- Joins a lathe's draw tube to the plunger of a power chuck, and turns to set where the stroke lies.
- Draw tube: M60 x 2 male thread, entering from the rear; 33 kN pull or push.
- Datum: front face of the retaining ring that holds the nut against the pull. Ring bore 68.4 mm with a 0.5 mm chamfer.
- In front of the datum the plunger's pocket is 74.4 mm wide for 2.25 mm, then narrows to 68.4 mm at 10.25 mm, where its floor takes the push.
- Behind the datum the nut may reach 16 mm at most, or it meets the spindle nose.
- Bar runs through a 52 mm hole ahead; the nut must not narrow it.
- A tube wrench comes from the front through a 58 mm hole.
- A 5 mm sprung ball presses inward 6.5 mm behind the datum and must hold the setting in quarter turns.
- 3,000 a year.

Nothing here slides under load, so plain C45 will do, turned from tube and blackened.

The flange is 74 mm across and 10 mm thick. Against the chamfered ring it bears between 69.4 and 74 mm diameter, 518 mm², so 33 kN makes 64 MPa. Its front tapers to follow the pocket, with 0.25 mm end play so that it can turn.

The nut is 25 mm long and ends 15 mm behind the ring's face, 1 mm inside its limit. The thread takes 17.5 mm of that, with a relief at its inner end for the threading tool. In front, a lip bored to 53 mm clears the bar.

Four slots, 8 mm wide and 3 mm deep, run from the bore into the front face. Through the 58 mm hole a wrench gets 2.5 mm of bite on each. Four dimples round the shank give the ball its quarter turns, each worth 0.5 mm along the tube.

The part in build123d (millimetres):

```python
"""Draw nut. z = 0 is its front face, 10 mm in front of the brief's datum, and z points to the front."""

from math import radians, tan
from build123d import *

EDGE = 1
LEAD_IN = 0.5
DRILL_POINT = 140
NUT_D = 68
NUT_L = 25
FLANGE_D = 74
FLANGE_T = 10
FLANGE_TAPER = 8  # length over which the flange narrows toward the front, as the plunger's pocket does
DRAW_M = 60
DRAW_L = 17.5
NUT_BORE, NUT_LIP, NUT_RELIEF_D = 53, 4.5, 61
WRENCH_SLOTS, WRENCH_W, WRENCH_DEPTH, WRENCH_R = 4, 8, 3, 28
DIMPLES, DIMPLE_D, DIMPLE_DEPTH = 4, 3.5, 1
RING_T = 13


def radial(angle, r, z):
    """A place at radius r whose z points away from the axis."""
    return Rot(0, 0, angle) * Pos(r, 0, z) * Rot(0, 90, 0)


def point_length(d):
    return d / 2 / tan(radians(DRILL_POINT / 2))


def turned(profile):
    """The solid of a list of (radius, z)."""
    with BuildPart() as solid:
        with BuildSketch(Plane.XZ):
            Polygon(*profile, align=None)
        revolve(axis=Axis.Z)
    return solid.part


def drilled(d, depth):
    return turned([(0, 0), (d / 2, 0), (d / 2, -depth), (0, -depth - point_length(d))])


r, flange = NUT_D / 2, FLANGE_D / 2
with BuildPart() as nut:
    add(turned([
        (NUT_BORE / 2, 0), (r - LEAD_IN, 0), (flange, -FLANGE_TAPER), (flange, -FLANGE_T), (r, -FLANGE_T),
        (r, EDGE - NUT_L), (r - EDGE, -NUT_L), (DRAW_M / 2 + LEAD_IN, -NUT_L), (DRAW_M / 2, LEAD_IN - NUT_L),
        (DRAW_M / 2, DRAW_L - NUT_L), (NUT_RELIEF_D / 2, DRAW_L - NUT_L), (NUT_RELIEF_D / 2, -NUT_LIP),
        (NUT_BORE / 2, -NUT_LIP)]))
    with BuildSketch():  # slots for the tube wrench
        with PolarLocations(WRENCH_R / 2, WRENCH_SLOTS):
            SlotCenterToCenter(WRENCH_R, WRENCH_W)
    extrude(amount=-WRENCH_DEPTH, mode=Mode.SUBTRACT)
    with Locations([radial(k * 360 / DIMPLES, r, -FLANGE_T - RING_T / 2) for k in range(DIMPLES)]):
        add(drilled(DIMPLE_D, DIMPLE_DEPTH), mode=Mode.SUBTRACT)

result = nut.part
```
